A visible ring joins the lower bowl and the dome of a fog head, and forms the outer wall of a drip gutter inside. Datum: the bowl's rim, on the head's axis.

- Bowl: formed plastic, 212 mm across at the rim, 2.5 mm wall. It needs centring and rounding.
- Dome: 211 mm across at its rim, which stands 15 mm above the bowl's.
- A plate, 199.4 mm across and 6 mm thick, lies inside with its underside 1 mm above the datum. Its rim is the gutter's floor.
- A foam ring, 199 x 192 mm and 2 mm thick when free, must seal under the plate, squeezed to 1.4 mm.
- Peroxide condensate runs in the gutter.
- Staff wipe the outside by hand.

Quantity: 200 a year.

Two formed plastic rims are never quite round, so the ring between them should be stiff and true. I turn it from 6061 aluminium tube in two set-ups and anodise it, which also protects it in the gutter.

Outside it is 213 mm across, so it stands slightly proud of both rims and hides their scatter. The visible part is 15 mm high, with 0.5 mm chamfers for the hand. A spigot, 205.8 mm across and 3 mm deep, centres it in the bowl with 0.6 mm of room for the formed wall.

The 200 mm bore takes the plate with 0.3 mm all round and rises 8 mm above it as the gutter's wall. Under the plate a ledge, 4 mm wide, lies 0.4 mm below the rim. From there to the plate's underside is 1.4 mm, just the height to which the foam should be squeezed.

The model, in FreeCAD:

```python
"""Head ring."""

import FreeCAD as App
import Part
from FreeCAD import Vector

HEAD_R = 106
BOWL_H = 45
HEAD_WALL = 2.5
RING_H = 15
RING_BORE = 100
LEDGE_R = 96
DISC_Z = 46
SPONGE_GAP = 1.4


def turned(*points):
    """A solid of revolution through points of radius and height."""
    corners = [Vector(r, 0, z) for r, z in points]
    profile = Part.Face(Part.makePolygon(corners + corners[:1]))
    return profile.revolve(Vector(0, 0, 0), Vector(0, 0, 1), 360)


LEDGE_Z = DISC_Z - SPONGE_GAP - BOWL_H
RING_SPIGOT = HEAD_R - HEAD_WALL - 0.6
RING_OUTSIDE = [(RING_SPIGOT - 0.5, -3), (RING_SPIGOT, -2.5), (RING_SPIGOT, 0), (HEAD_R, 0), (HEAD_R + 0.5, 0.5), (HEAD_R + 0.5, RING_H - 0.5), (HEAD_R, RING_H)]
RING_INSIDE = [(RING_BORE + 0.5, RING_H), (RING_BORE, RING_H - 0.5), (RING_BORE, LEDGE_Z), (LEDGE_R, LEDGE_Z), (LEDGE_R, -3)]

result = turned(*RING_OUTSIDE, *RING_INSIDE)
Part.show(result)
```
